On top of a robot's base stands a small geared motor, and this ring carries it; 300 a year. Zero is the base's seat, z up.

- Base: a collar of 61.85 mm, 9 mm high, for centring; four M5 on 80 mm, from 22.5 degrees.
- On the collar lies a bearing, 62 mm outside, z 9 to 29. In an overrun its outer ring is thrown upward with 7 kN and must be caught. A 40 mm circlip turns just above it.
- Reducer: face at z 43, 40 mm pilot 3 mm high, M5 threads on 52 mm from 67.5 degrees. With its motor it weighs 2.3 kg; 12 N m.
- A set screw at 0 degrees, z 33.8, must be reachable from outside.
- Two cables, 6 and 5 mm, climb past at 338 and 350 degrees, close to the reducer's 60 mm body.
- All this is lowered through a 92 mm hole.

The ring must bring bearing and reducer onto one axis, so the 62 mm seat and the 40 mm pilot are bored in one chucking, from 6061 bar. The seat fits over the base's collar as well, which centres the whole drive.

A shoulder at z 29.2 catches the bearing. The 0.2 mm gap lets the ring sit on the base and not on the bearing. Above it a 56 mm room clears the circlip.

The reducer's screws come from below through a 6 mm roof. Their heads need 9.6 mm bores that cut into the shoulder at four places. The bearing's ring has a 1 mm corner, so it bears only out to 60 mm; the 300 mm² that remain take 7 kN at 23 MPa, a tenth of what 6061-T6 yields at.

The 90 mm foot passes the 92 mm hole and is 10 mm thick; above it the tower is only 70 mm across, for the sake of the cables. A flat milled on the foot, 35.5 mm from the axis, lets them by. A 4.5 mm side hole reaches the set screw.

The part in OpenSCAD (millimetres):

```openscad
// Adapter ring, built with the base's seat at z = 0. BOSS_TOP is that seat's height in the robot; it, UPPER_JOINT_Z, DRIVE_HUB_Z, HUB_BEARING_Z and HUB_BEARING_TOP count from a zero 74 mm lower.

$fn = 180;
eps = 0.01;

BOSS_TOP = 74;
BOSS_BORE = 56;
RING_SCREW_R = 40;
RING_SCREW_ANGLES = [22.5, 112.5, 202.5, 292.5];
JOINT_HALF = 28;
UPPER_JOINT_Z = 38;
COUPLING_T = 6;
DRIVE_HUB_L = 39;
DRIVE_HUB_T = 10;
HUB_BEARING_D = 62;
HUB_BEARING_W = 20;
HUB_SHOULDER_L = 1;
CIRCLIP_GROOVE_W = 1.6;
DRIVE_HUB_Z = UPPER_JOINT_Z + JOINT_HALF + COUPLING_T;
HUB_BEARING_Z = DRIVE_HUB_Z + DRIVE_HUB_T + HUB_SHOULDER_L;
HUB_BEARING_TOP = HUB_BEARING_Z + HUB_BEARING_W;
RING_SHOULDER = HUB_BEARING_TOP - BOSS_TOP + 0.2;  // just clear of the outer ring, so that the adapter ring sits on the base
RING_D = 90;
RING_T = 10;
RING_H = 43;
RING_TOWER_D = 70;
RING_ROOF = 6;
RING_HEAD_D = 9.6;
RING_FLAT = 35.5;
RING_FLAT_ANGLE = 337.5;  // the motor's cables come up past this flat
TOOL_REDUCER_PILOT = 40;
TOOL_REDUCER_CIRCLE = 52;
LEAD = 0.5;  // lead-in chamfer of seats and spigots
CLEARANCE_M4 = 4.5;
CLEARANCE_M5 = 5.5;

function polar(radius, angles) = [for (a = angles) radius * [cos(a), sin(a)]];

function circle_of(diameter, count, start = 0) =
    polar(diameter / 2, [for (k = [0 : count - 1]) start + 360 * k / count]);

// Cutters for holes from the level z up.
module holes(points, z, d, height) {
    for (p = points)
        translate([p[0], p[1], z])
            cylinder(d = d, h = height);
}

TOOL_REDUCER_BOLTS = circle_of(TOOL_REDUCER_CIRCLE, 4, 67.5);
RING_BOLTS = polar(RING_SCREW_R, RING_SCREW_ANGLES);
CIRCLIP_AT = HUB_BEARING_TOP - DRIVE_HUB_Z;
HUB_SET_AT = (CIRCLIP_AT + CIRCLIP_GROOVE_W + DRIVE_HUB_L) / 2;
RING_ACCESS_AT = DRIVE_HUB_Z + HUB_SET_AT - BOSS_TOP;

// From the base's seat at z = 0: the seat of the bearing, room for the circlip, and a roof that carries the reducer.
module ring_profile() {
    r = RING_D / 2;
    tower = RING_TOWER_D / 2;
    seat = HUB_BEARING_D / 2;
    room = BOSS_BORE / 2;
    pilot = TOOL_REDUCER_PILOT / 2;
    roof = RING_H - RING_ROOF;
    polygon([
        [seat + LEAD, 0], [r, 0], [r, RING_T - LEAD], [r - LEAD, RING_T],
        [tower, RING_T], [tower, RING_H - LEAD], [tower - LEAD, RING_H],
        [pilot + LEAD, RING_H], [pilot, RING_H - LEAD], [pilot, roof],
        [room, roof], [room, RING_SHOULDER], [seat, RING_SHOULDER], [seat, LEAD]
    ]);
}

module ring() {
    difference() {
        rotate_extrude() ring_profile();
        rotate([0, 0, RING_FLAT_ANGLE])
            translate([RING_FLAT, -RING_D / 2, -eps])
                cube([RING_D, RING_D, RING_T + 2 * eps]);
        holes(RING_BOLTS, -eps, CLEARANCE_M5, RING_T + 2 * eps);
        holes(TOOL_REDUCER_BOLTS, RING_H - RING_ROOF - eps, CLEARANCE_M5, RING_ROOF + 2 * eps);
        holes(TOOL_REDUCER_BOLTS, 0, RING_HEAD_D, RING_H - RING_ROOF);
        translate([0, 0, RING_ACCESS_AT])
            rotate([0, 90, 0])
                cylinder(d = CLEARANCE_M4, h = RING_TOWER_D);
    }
}

ring();
```
